- Job: fill the space between a transformer's high-voltage winding and the bobbin cheek, at both ends of that winding, so that its copper stays away from the cheek.
- Bobbin, measured from its axis: tube 30.4 mm square with 1 mm corners; 24 mm between the cheeks.
- The winding builds up 9.2 mm a side. A 0.5 mm film then covers winding and ends together, so they must finish level.
- The heater winding over that film starts 3 mm from each cheek. From high voltage (813 V crest) to heater the path along surfaces must be at least 6 mm.
- The winding needs all the length that this distance can spare.
- At the lower end four leads, 1.7 mm thick, leave parallel to the axis through the cheek. They stand in a row 19.8 mm from the axis, with 10 mm between the outer centres.
- Quantity: 800 a year, two per transformer.

Insulating tape, wound on the bobbin before the copper, makes a firm end wall for the winding and needs no tool.

The width is 3 mm. The path to the heater runs 3 mm out along this tape, 0.5 mm round the film and 3 mm back, which makes 6.5 mm. Two margins take 6 of the 24 mm and leave 18 mm for wire.

The tape builds up 9.2 mm a side, to 48.8 mm square, the same as the winding. The film over both then lies flat and isn't pulled down into a step at the ends.

The leads lie between turns of the tape, in a gap 14 mm long and 4 mm wide. The four wires span 10 + 1.7 = 11.7 mm, so they fit in one row without crossing. The gap sits in the middle of the build, with 2.6 mm of tape inside it and 2.6 mm outside. Only these 5.2 mm are wound right round the bobbin. The 4 mm between them is laid in lengths of tape that run from one end of the gap round to the other, so that all four sides reach 9.2 mm. Both ends use the same pattern, though only the lower one passes leads.

The model, in build123d:

```python
"""Secondary margin."""

from build123d import *

BOBBIN_TUBE = 30.4
LEAD_SLOT = 14
LEAD_GAP = 4
MARGIN = 3  # at both ends of both secondaries: 6.5 of creepage from high voltage to heater, over 5 to the core
SECONDARY_BUILDS = [9.2, 0.5, 1.8, 0.5]  # high voltage, wrap, heater, wrap


def layer(builds, number, length):
    """The room that one winding or wrap fills, counted from the bobbin outward."""
    under, over = sum(builds[:number]), sum(builds[:number + 1])
    with BuildPart() as winding:
        with BuildSketch():
            RectangleRounded(BOBBIN_TUBE + 2 * over, BOBBIN_TUBE + 2 * over, 1 + over)
            RectangleRounded(BOBBIN_TUBE + 2 * under, BOBBIN_TUBE + 2 * under, 1 + under, mode=Mode.SUBTRACT)
        extrude(amount=length)
    return winding.part


tape = layer(SECONDARY_BUILDS, 0, MARGIN)
with BuildPart() as margin:
    add(tape)
    with BuildSketch():
        with Locations((-(BOBBIN_TUBE + SECONDARY_BUILDS[0]) / 2, 0)):
            SlotOverall(LEAD_SLOT, LEAD_GAP, rotation=90)  # the leads lie between its turns of tape
    extrude(amount=MARGIN, mode=Mode.SUBTRACT)

result = margin.part
```
